A small 24 V circuit board rides on a moving carriage, on a flat steel arm. It needs a cover against knocks, dropped tools and loose cables.

- The board is 60 × 110 mm and 1.6 mm thick, and stands on 8 mm spacers above the arm.
- Keep 20 mm free above the board's upper face.
- Leads of up to 8 mm diameter leave across both long edges, with their centres 13.6 mm above the arm. They must stay in place when the cover comes off.
- The arm has two M4 threads on the board's long centreline, 75 mm each way from its centre.
- The arm's flat surface reaches 95 mm from that centre on one side and 105 mm on the other.
- Dry indoor air. 20 a year.

Leads cross both long edges, so those sides stay open and the cover becomes a bridge over the board's length. It lifts straight off without disturbing a cable.

It is one strip of 1 mm DC01, 60 mm wide, laser-cut and bent four times. The feet are bent first, while the strip is still flat enough to reach them. The top stands 34 mm above the arm. Inside, that leaves 33 − 9.6 = 23.4 mm over the board, more than the 20 mm asked.

The end walls are 126 mm apart inside, so the 110 mm board has 8 mm at each end. The feet reach 83 mm from the centre, within the arm's flat surface, and each has a 4.5 mm hole over its M4 thread. The load is only a knock, and the two upright walls make the thin sheet stiff enough for that.

CAD program (CadQuery, mm):

```python
"""Board hood."""

import cadquery as cq

HOOD_H, HOOD_W, HOOD_BOLTS = 34, 60, 150  # cover of the junction board
HOOD_T = 1
HOOD_LINE = [(-HOOD_BOLTS / 2 - 8, 1), (-HOOD_BOLTS / 2 + 11, 1), (-HOOD_BOLTS / 2 + 11, HOOD_H), (HOOD_BOLTS / 2 - 11, HOOD_H), (HOOD_BOLTS / 2 - 11, 1), (HOOD_BOLTS / 2 + 8, 1)]
UNDERSIDE = [
    (HOOD_BOLTS / 2 + 8, 1 - HOOD_T),
    (HOOD_BOLTS / 2 - 11 - HOOD_T, 1 - HOOD_T),
    (HOOD_BOLTS / 2 - 11 - HOOD_T, HOOD_H - HOOD_T),
    (-HOOD_BOLTS / 2 + 11 + HOOD_T, HOOD_H - HOOD_T),
    (-HOOD_BOLTS / 2 + 11 + HOOD_T, 1 - HOOD_T),
    (-HOOD_BOLTS / 2 - 8, 1 - HOOD_T),
]
BOTH = (-1, 1)
CLEARANCE = {3: 3.4, 4: 4.5, 5: 5.5, 6: 6.6, 8: 9, 10: 11, 12: 13.5}


def at_bend(edge):
    """Whether an edge lies at a bend, not at the free end of a flange."""
    return abs(edge.Center().y) < HOOD_BOLTS / 2


def on_outside(edge):
    """Whether an edge lies at the very top or bottom of the hood."""
    return abs(edge.Center().z - HOOD_H / 2) > HOOD_H / 2 - HOOD_T / 2


hood = cq.Workplane("YZ").polyline(HOOD_LINE + UNDERSIDE).close().extrude(HOOD_W / 2, both=True)

# bends with an inside radius of one thickness
hood = hood.edges("|X").filter(lambda e: at_bend(e) and not on_outside(e)).fillet(HOOD_T)
hood = hood.edges("|X").filter(
    lambda e: at_bend(e)
    and on_outside(e)
    and min(abs(abs(e.Center().y) - y) for y in (HOOD_BOLTS / 2 - 11, HOOD_BOLTS / 2 - 11 - HOOD_T)) < 0.01
).fillet(2 * HOOD_T)

hood = (
    hood.copyWorkplane(cq.Workplane("XY", origin=(0, 0, 1)))
    .pushPoints([(0, s * HOOD_BOLTS / 2) for s in BOTH])
    .circle(CLEARANCE[4] / 2)
    .cutBlind(-HOOD_T)
)

result = hood
```
